A servo rolls the forearm of a desktop robot arm, and this part carries its turning to the forearm. Distances run forward from the servo horn's face.

The horn is 20 mm across with four M3 threads on a 14 mm circle. Its centre screw stands 1.65 mm proud, 5.7 mm across.

A ball bearing with 7 mm bore lies from 28.6 to 32.6 mm. Its inner ring is 8.9 mm outside. Next comes the forearm's end plug, bored 7 mm and then, from 39.3 to its end at 48.3 mm, a hexagon socket 6.05 mm across flats. An M4 screw from the front must draw plug and inner ring up tight.

Torque reaches 1.47 N m at stall, and the forearm's weight bends the part with 0.35 N m at the bearing. The horn's four screws, with 5.5 mm heads, go in from the front. 1,000 a year.

The forearm must run true, so I turn this from 6061-T6 bar with journal and shoulder in one chucking. The hexagon is milled afterwards.

A 22 mm flange has a 1 mm rim, 20.05 mm inside, that centres it on the horn's edge. The four screws pass through 3.4 mm holes and only clamp. A 6.2 mm pocket, 2 mm deep, clears the horn's centre screw.

The body is 8.2 mm across. It gives the bearing's inner ring a shoulder without reaching past it, and just passes the flange's screw heads.

The journal is 6.995 mm. A 6 mm hexagon has corners of 6.93 mm, so it is cut from the journal's own diameter and the bearing slides over it. The shaft ends at 47.8 mm, 0.5 mm inside the plug, so the M4 screw pulls on the plug.

The tapped hexagon is the weakest section. Taken as a 6 mm round with a 4 mm hole, it sees 43 MPa at stall.

The part in OpenSCAD (millimetres):

```openscad
// Roll shaft.

$fn = 96;
eps = 0.01;

SHEET = 2;
M4 = 4;
M3_CLEAR = 3.4;
TAP_DRILL = 3.3;  // M4
HORN_D = 20;
HORN_PCD = 14;
HORN_FACE = 14.7;
HORN_HOLES = [[HORN_PCD / 2, 0], [0, HORN_PCD / 2], [-HORN_PCD / 2, 0], [0, -HORN_PCD / 2]];
// what a horn drives is centred on the horn's rim
HORN_POCKET = HORN_D + 0.05;
HORN_RIM_D = 22;
HORN_RIM = 1;
MF137 = [7, 13, 4, 8.9, 14.2, 0.8];
LEAD_IN = 0.3;
HOUSE_FRONT = -23;
ROLL_PLATE_Y = 21.5;
TUBE_Y = -25.5;
PLUG_L = 14;
ROLL_BEARING_Y = HOUSE_FRONT - MF137[5];
SHAFT_FLANGE_T = 3.5;
SHAFT_BODY_D = 8.2;
SHAFT_D = MF137[0] - 0.005;
SHAFT_HEX = 6;
SHAFT_HEX_L = 9;
SHAFT_THREAD = 9;
SHAFT_POCKET_D = 6.2;
SHAFT_POCKET = 2;
SHAFT_Y = ROLL_PLATE_Y + SHEET - HORN_FACE;
SHAFT_SHOULDER = SHAFT_Y - ROLL_BEARING_Y - MF137[2];
SHAFT_L = SHAFT_Y - TUBE_Y + PLUG_L - 0.5;
DRILL_POINT = 118;

// A blind hole with the drill's point, from z = 0 down.
module drilled(d, depth) {
    point = d / 2 / tan(DRILL_POINT / 2);
    rotate_extrude()
        polygon([[0, eps], [0, -depth - point], [d / 2, -depth], [d / 2, eps]]);
}

// How much deeper than its thread a blind hole is drilled.
function run_out(size) = size / 2 + 0.5;

// A tapped hole, from z = 0 down.
module blind_thread(size, depth) {
    drilled(TAP_DRILL, depth + run_out(size));
    translate([0, 0, -depth])
        cylinder(d = size, h = depth + eps);
}

// Corners of the rim that a horn sits in, from the bore outward; the horn's face lies on z = 0.
function horn_rim(bore) =
    let (r = HORN_POCKET / 2)
    [[bore / 2, 0], [r, 0], [r, LEAD_IN - HORN_RIM], [r + LEAD_IN, -HORN_RIM], [HORN_RIM_D / 2, -HORN_RIM]];

body = SHAFT_BODY_D / 2;
r = SHAFT_D / 2;

difference() {
    rotate_extrude()
        polygon(concat(horn_rim(0), [
            [HORN_RIM_D / 2, SHAFT_FLANGE_T],
            [body, SHAFT_FLANGE_T],
            [body, SHAFT_SHOULDER],
            [r, SHAFT_SHOULDER],
            [r, SHAFT_L - 0.7],
            [r - 0.7, SHAFT_L],
            [0, SHAFT_L]
        ]));

    translate([0, 0, SHAFT_L - SHAFT_HEX_L])
        linear_extrude(SHAFT_HEX_L + eps)
            difference() {
                circle(SHAFT_D);
                circle(SHAFT_HEX / 2 / cos(30), $fn = 6);
            }

    translate([0, 0, SHAFT_L])
        blind_thread(M4, SHAFT_THREAD);

    // room for the horn's centre screw
    rotate([180, 0, 0])
        drilled(SHAFT_POCKET_D, SHAFT_POCKET);

    for (p = HORN_HOLES)
        translate([p[0], p[1], -HORN_RIM - eps])
            cylinder(d = M3_CLEAR, h = HORN_RIM + SHAFT_FLANGE_T + 2 * eps);
}
```
